Inside a glider's foam fin, a small plate must hold two steel M4 nuts, 7 mm across flats and 3.2 mm high, for the nylon screws that clamp the tailplane from below, and must also keep the fin down on the tail. From a datum at the tops of two plastic sleeves, 7.8 mm across and 24 mm apart fore and aft, foam ledges lie 3.4 mm higher and begin 21 mm from the middle at each end; the pocket round them is 50.2 mm long, closed 5.4 mm above the datum and open at the fin's right side. Below the ledges its foam slopes in to 18 mm from the middle at the datum, and its blind side lies 4.1 mm left of the screws' axes. The plate is glued into the pocket, and the nuts to the plate. Each screw can pull with 500 N, and someone may lift the whole 2.05 kg aircraft by its fin. Sunlight reaches the open side; 2,000 are made a year.

Each nut sits right above a sleeve, so the screw's pull squeezes the plate and does not bend it. A thickness of 2 mm is enough there.

The nuts must not spin while the screws are driven from below. Ribs across the plate stand 7.1 mm apart at each hole and hold the nuts by their flats. They are 3.4 mm high, just above the nuts.

To reach the ledges, both ends step up by 3.4 mm into ears. Each ear rests on 4 × 8.2 mm of foam. Lifting the aircraft by its fin, 20 N, would press the ledges alone with about 0.3 MPa, and light bead foam gives way at about 0.2 MPa. So the glue must share the load: the tops of the ears and ribs are glued to 136 mm² of the pocket's roof, and together with the ledges they load the foam with about 0.1 MPa.

The plate is 8.2 mm wide throughout and slides in from the side. ASA stands sunlight, and injection moulding forms steps and ribs together. The mould parts along the stepped underside and needs no slides.

The model, in build123d:

```python
"""Nut plate. It bears on the tailplane's sleeves at z = 0, and its ears hold the fin down. Ribs across it hold two M4 nuts by their flats."""

from build123d import *

CLAMP_PITCH = 24
CLAMP_HOLE = 4.4
NUT_PLATE, NUT_PLATE_EARS = (36, 8.2, 2), (42, 50, 3.4)  # the ears lie on ledges in the fin: between their roots, over their tips, and their rise


def tail_screw_grid():
    return GridLocations(CLAMP_PITCH, 0, 2, 1)


def nut_plate_underside(past=0):
    """Half of it, from the middle out: (x, z)."""
    root, tip, rise = NUT_PLATE_EARS
    return [(NUT_PLATE[0] / 2, 0), (root / 2, rise), (tip / 2 + past, rise)]


def both_ends(half):
    """An outline that is the same at both ends, from its corners (x, z) at one."""
    return half + [(-x, z) for x, z in half[::-1]]


(length, wide, thick), (root, tip, rise) = NUT_PLATE, NUT_PLATE_EARS
with BuildPart() as plate:
    with BuildSketch(Plane.XZ):
        Polygon(*both_ends([*nut_plate_underside(), (tip / 2, rise + thick), (root / 2 - 1, rise + thick), (length / 2 - 1, thick)]), align=None)
    extrude(amount=wide / 2, both=True)
    with BuildSketch(Plane.XY.offset(thick)):
        with tail_screw_grid():
            with GridLocations(7.1 + 1.8, 0, 2, 1):
                Rectangle(1.8, wide)
    extrude(amount=rise, taper=1)
    with tail_screw_grid():
        Hole(CLAMP_HOLE / 2)

result = plate.part
```
